- Lengthwise member of a flat grill grate. Three identical ones lie side by side, 150,000 a year.
- Datum: the rail's mid-length, x along it.
- It carries 25 cross wires of 2 mm diameter at 10 mm pitch, from x = −120 to +120, and six of 2.5 mm at x = ±135, ±150 and ±160. All cross at right angles, with their undersides in one plane, and are joined to it for good.
- Worst bending moment in one rail: 1,290 N mm, near mid-length.
- On the two outer rails, a rounded lug 2 mm thick snaps over the inner flank at x = ±155, pressing with 3 N. It must slide over and come to rest above the middle of the flank.
- Neither end may pass x = ±165.
- Food contact, rain, and heat up to 400 °C.

A round wire gives the lug a smooth flank to climb and a shoulder to rest on, so the rail is a plain length of cold-drawn 304, straightened from the coil, cut and chamfered 0.2 mm.

The cross wires are resistance welded, which sinks each one 0.3 mm into the rail. The dents are where the rail is weakest. At 4 mm diameter the section modulus there is 5.73 mm³, so the worst moment gives 225 MPa. The drawn wire yields at 500 MPa, but weld heat may soften it toward 205 MPa, so the welded rail has to be load-tested. A 3.5 mm rail would see about 342 MPa at the same place.

The length is 324 mm, which leaves 2 mm beyond the axis of each outermost wire, so its weld has metal on both sides. Strength at 400 °C still has to be tested.

CAD program (CadQuery, mm):

```python
"""Rail. As it is after welding, with a wire sunk in at each crossing."""

import cadquery as cq

LENGTH = 320  # between the outer end wires
HEIGHT = 180  # of the cooking face
WIRE_D = 2  # cross wires of the cooking face
END_D = 2.5  # three end wires at each end; going outward: the pivot, the stop and the border
RAIL_D = 4
DEBURR = 0.2  # on cut ends
PITCH = 10
PIVOT_GAP = 15  # on each side of a pivot wire, room for the wire eyes of the folding leg that turns on it
COOKING_WIRES = 25
RAIL_LENGTH = 324
SET_DOWN = 0.3  # the electrodes press each wire into the hot rail
SEAT_Z = HEIGHT - WIRE_D  # the underside of all wires
RAIL_Z = SEAT_Z + SET_DOWN - RAIL_D / 2
WIRE_Z = SEAT_Z + WIRE_D / 2
END_Z = SEAT_Z + END_D / 2
PIVOT_X = LENGTH / 2 - PITCH - PIVOT_GAP
END_XS = sorted(side * x for side in (-1, 1) for x in (PIVOT_X, PIVOT_X + PIVOT_GAP, LENGTH / 2))
WIRE_XS = [(i - (COOKING_WIRES - 1) / 2) * PITCH for i in range(COOKING_WIRES)]


def straight_wire(diameter, length):
    """A cut length of wire along x."""
    return (
        cq.Workplane("YZ", origin=(-length / 2, 0, 0))
        .circle(diameter / 2)
        .extrude(length)
        .edges("%CIRCLE")
        .chamfer(DEBURR)
    )


cooking_wires = (
    cq.Workplane("XZ")
    .pushPoints([(x, WIRE_Z - RAIL_Z) for x in WIRE_XS])
    .circle(WIRE_D / 2)
    .extrude(RAIL_D, both=True)
)
end_wires = (
    cq.Workplane("XZ")
    .pushPoints([(x, END_Z - RAIL_Z) for x in END_XS])
    .circle(END_D / 2)
    .extrude(RAIL_D, both=True)
)

result = straight_wire(RAIL_D, RAIL_LENGTH).cut(cooking_wires).cut(end_wires)
```
